- Sets the position of a small bevel gear's shaft in a robot wrist, to 0.1 mm of backlash.
- The shaft is located by a ball bearing whose outer ring is 24 mm across, with a flange 27 mm across and 1.5 mm thick.
- One shim lies on each side of that flange, between the housing's face and a retainer. The pair shares 1.0 mm of thickness, which the fitter divides in steps of 0.05 mm.
- Both shims lie in a recess 28.5 mm across.
- Gear thrust is about 50 N. Grease, no water.
- 800 a year, in several thicknesses.

The fitter moves the shaft by making one shim thicker and the other thinner by the same amount. Both must therefore have one outline and come in many exact thicknesses. Rolled stainless shim stock already has the thickness, so the laser only cuts a ring and the burr is removed. Punching would need a tool for only 800 pieces a year.

The normal shim is 0.5 mm, half of the shared 1.0 mm. Its bore of 24.3 mm slips over the bearing's ring. The outside is 28 mm: it covers the whole 27 mm flange and still drops into the 28.5 mm recess.

Under the flange that leaves a band from 24.3 to 27 mm, or 109 mm². The thrust of 50 N presses on it with 0.5 MPa, so the shim won't wear thin and let the backlash grow.

CAD program (FreeCAD, mm):

```python
"""Pinion shim."""

import FreeCAD as App
import Part
from FreeCAD import Vector

SHAFT_BEARING = (9, 24, 7)
SHIM_T = 0.5
BEARING_FLANGE = 27

plate = Part.makeCylinder(BEARING_FLANGE / 2 + 0.5, SHIM_T)
window = Part.makeCylinder(SHAFT_BEARING[1] / 2 + 0.15, SHIM_T + 2, Vector(0, 0, -1))

result = plate.cut(window)
Part.show(result)
```
